Operating handle on the end wall of an overhead switch, pulled down by hookstick at one end for ON and at the other for OFF.

- Datum: hub axis and the wall's outer face. At OFF the handle's centre line rises 39° toward the duct; ON is 78° lower.
- Hub: 25 mm boss, face 7.4 mm out, two 5 mm rivets 8 mm either side of the axis, square to the line.
- A link rivet's 9 mm head stands 2 mm beyond that face, 13.5 mm toward the duct along the line and 14 mm below it.
- Padlock tab at OFF: 53 mm from the axis, away from the duct, 9.5 mm below the line, standing 24.5 mm out. Its 9 mm hole is 16.5 mm out and faces along the line. Shackle 7 mm.
- Hook up to 18 mm thick, 150 N at most; ON needs 5.1 N·m before friction.
- Room: duct 93 mm behind the axis; 147 mm in front.
- Indoor, 3,000 a year.

I chose 3 mm S355, laser cut, bent and zinc plated, because 3,000 a year suits changeable programs.

The rear eye is 63.5 mm from the hub. Pulled straight down at OFF, 39° up, its lever is only 63.5 × cos 39° = 49.3 mm: 5.1 / 0.0493 = 103 N at worst, which leaves room for friction under 150 N. The handle's end sweeps 79 mm and clears the duct by 14 mm. The front eye is at 104.5 mm and its end sweeps 119 mm.

Both eyes are 21.5 mm across for the 18 mm hook. They are cranked out to 25.5 mm from the wall, so the hook has room behind them and the plate passes 1 mm over the padlock tab. The front crank is a ramp with two 8 mm slots; at OFF the lower one lines up with the tab's hole, so a shackle passes straight through.

A notch clears the link rivet's head. It leaves 17.8 mm of width, where 150 N at the rear eye gives 150 × 45 / (3 × 17.8² / 6) = 43 MPa in bending. The crank sets the pull 18.1 mm out of this section's plane, and the twist adds 3 × 150 × 18.1 / (17.8 × 3²) = 51 MPa in shear. Together they make √(43² + 3 × 51²) = 98 MPa, well under the 355 MPa at which S355 yields.

The model, in FreeCAD:

```python
"""Handle. Origin: hub axis at the wall's outer face; x runs along the centre line to the rear eye, z into the wall, so out is negative."""

import math

import FreeCAD as App
import Part
from FreeCAD import Vector

PLATE = 3  # sheet thickness
PLAY = 0.2
SPACER = 4
SHOULDER = PLATE + 2 * PLAY
RIVET_HOLE = 5.1
HANDLE_W = 43
EYES = (-104.5, 63.5)
EYE_D = 21.5
HUB_RIVETS = [(0, -8), (0, 8)]
HUB_OUT = -SPACER - SHOULDER
PADLOCK_SLOTS = (-9.5, 9.5)


def rounded(points, radii):
    """Face of a polygon in XY, with a radius for each corner (0: sharp)."""
    corners = []
    for i, (p, r) in enumerate(zip(points, radii)):
        a = (points[i - 1] - p).normalize()
        b = (points[(i + 1) % len(points)] - p).normalize()
        if r:
            half = a.getAngle(b) / 2
            reach = r / math.tan(half)
            middle = p + (a + b).normalize() * (r / math.sin(half) - r)
            corners.append((p + a * reach, middle, p + b * reach))
        else:
            corners.append((p, p, p))
    edges = []
    for i, (start, middle, end) in enumerate(corners):
        edges.append(Part.LineSegment(corners[i - 1][2], start).toShape())
        if radii[i]:
            edges.append(Part.Arc(start, middle, end).toShape())
    return Part.Face(Part.Wire(edges))


def slot(start, end, width):
    """Face of a slot along X, between the centres of its ends."""
    (x1, y), (x2, _) = start, end
    r = width / 2
    a, b = Vector(x1, y - r, 0), Vector(x2, y - r, 0)
    c, d = Vector(x2, y + r, 0), Vector(x1, y + r, 0)
    return Part.Face(Part.Wire([
        Part.LineSegment(a, b).toShape(),
        Part.Arc(b, Vector(x2 + r, y, 0), c).toShape(),
        Part.LineSegment(c, d).toShape(),
        Part.Arc(d, Vector(x1 - r, y, 0), a).toShape(),
    ]))


def pierce(shape, z, points, d):
    """Holes through the sheet that lies at a height."""
    height = 2 * PLATE + 1
    return shape.cut([Part.makeCylinder(d / 2, height, Vector(x, y, z - height / 2)) for x, y in points])


def strip(points, thickness, width, radius):
    """Sheet bent along a centre line in XZ; radius: the inner one of all bends."""
    corners = [Vector(x, z, 0) for x, z in points]
    directions = [(b - a).normalize() for a, b in zip(corners, corners[1:])]
    normals = [Vector(-d.y, d.x, 0) for d in directions]
    pairs = list(zip(normals[:1] + normals, normals + normals[-1:]))
    mitres = [(a + b) * (thickness / 2 / (1 + a.dot(b))) for a, b in pairs]
    right, left = [0], [0]
    for a, b in pairs[1:-1]:
        turns_left = a.cross(b).z > 0
        left.append(radius if turns_left else radius + thickness)
        right.append(radius + thickness if turns_left else radius)
    right.append(0)
    left.append(0)
    outline = [c - m for c, m in zip(corners, mitres)] + [c + m for c, m in zip(corners, mitres)][::-1]
    section = rounded(outline, right + left[::-1])
    sheet = section.translated(Vector(0, 0, -width / 2)).extrude(Vector(0, 0, width))
    return sheet.rotated(Vector(0, 0, 0), Vector(1, 0, 0), 90)


near, far, foot, knee = HUB_OUT - PLATE / 2, -27, -24, -46
front, rear = EYES[0] - 15, EYES[1] + 16
part = strip([(front, far), (knee, far), (foot, near), (43, near), (43, far), (rear, far)],
             PLATE, HANDLE_W, PLATE)

down = Vector(0, 0, 2 * far)
part = part.common(slot((front + 27.5, 0), (rear - 27.5, 0), 54).extrude(down))
part = part.cut([Part.makeCylinder(EYE_D / 2, -2 * far, Vector(x, 0, 2 * far)) for x in EYES])
part = part.cut([slot((knee - 2, y), (knee + 4, y), 8).extrude(down) for y in PADLOCK_SLOTS])

slope = math.degrees(math.atan2(near - far, foot - knee))
ramp = App.Placement(Vector(knee, 0, far), App.Rotation(Vector(0, 1, 0), -slope))
for y in PADLOCK_SLOTS:
    cutter = slot((2, y), (19, y), 8).translated(Vector(0, 0, -PLATE)).extrude(Vector(0, 0, 2 * PLATE))
    part = part.cut(cutter.transformed(ramp.toMatrix()))

# clears the head of the link's rivet
notch = rounded([Vector(x, y, 0) for x, y in
                 [(-40, -28), (13, -28), (31, -8), (19, 7), (10, -3), (6, -20), (-5, -17)]],
                [0, 0, 6, 6, 6, 6, 6])
part = part.cut(notch.extrude(Vector(0, 0, near - PLATE)))
part = pierce(part, near, HUB_RIVETS, RIVET_HOLE)

result = part.removeSplitter()
Part.show(result)
```
